- Holds the bolt of a plastic chain rider in a bomb disposal robot's hull. The rider is moved up as the chain wears.
- The M8 × 35 zinc-plated bolt passes the 25 mm rider, whose steel sleeve takes the clamp, and a 3.04 mm aluminium channel web, then enters this part.
- The web has an upright slot, 9 mm wide, with 30 mm of bolt travel. The channel reaches 43 mm above the bolt at its lowest setting and 13 mm at its highest.
- Channels are 32 or 50 mm wide inside, and open at the top. At least 18 mm is free behind the web.
- The mechanic reaches in from above with one hand and can't get a spanner behind the web.
- Bolt clamp 10 kN; the chain pushes down with up to 1.1 kN.
- 160 a year.

The mechanic needs a nut that he can hold from above and that stops itself from turning. A plate with a tail does both. The tail ends 48 mm above the bolt, so it stands 5 mm out of the channel at the lowest setting and 35 mm at the highest. When the bolt is turned, the 8 mm wide tail swings against a channel leg and stops.

The head is 18 mm square and bears 4.5 mm on each side of the slot. Clamped with 10 kN at a friction of 0.15, the joint holds 1.5 kN against the chain's 1.1 kN.

I cut it from 6.35 mm stainless 304, which gives the M8 thread five turns, and the bolt's end still comes through. The outline is laser cut, the thread is tapped in a jig, and tumbling takes the edges off for the fingers.

CAD program (FreeCAD, mm):

```python
"""Rider nut."""

import FreeCAD as App
import Part
from FreeCAD import Vector

T6 = 6.35


def make_rider_nut():
    """Its tail stands out of the channel as a handle, and keeps it from turning."""
    points = [(-9, -9), (9, -9), (9, 9), (4, 14), (4, 48), (-4, 48), (-4, 14), (-9, 9)]
    outline = Part.makePolygon([Vector(x, y, 0) for x, y in points + points[:1]])
    plate = Part.Face(outline).extrude(Vector(0, 0, T6))
    corners = [e for e in plate.Edges if e.BoundBox.ZLength > T6 / 2]
    plate = plate.makeFillet(2, corners)
    return plate.cut(Part.makeCylinder(8 / 2, T6 + 2, Vector(0, 0, -1)))


result = make_rider_nut()
Part.show(result)
```
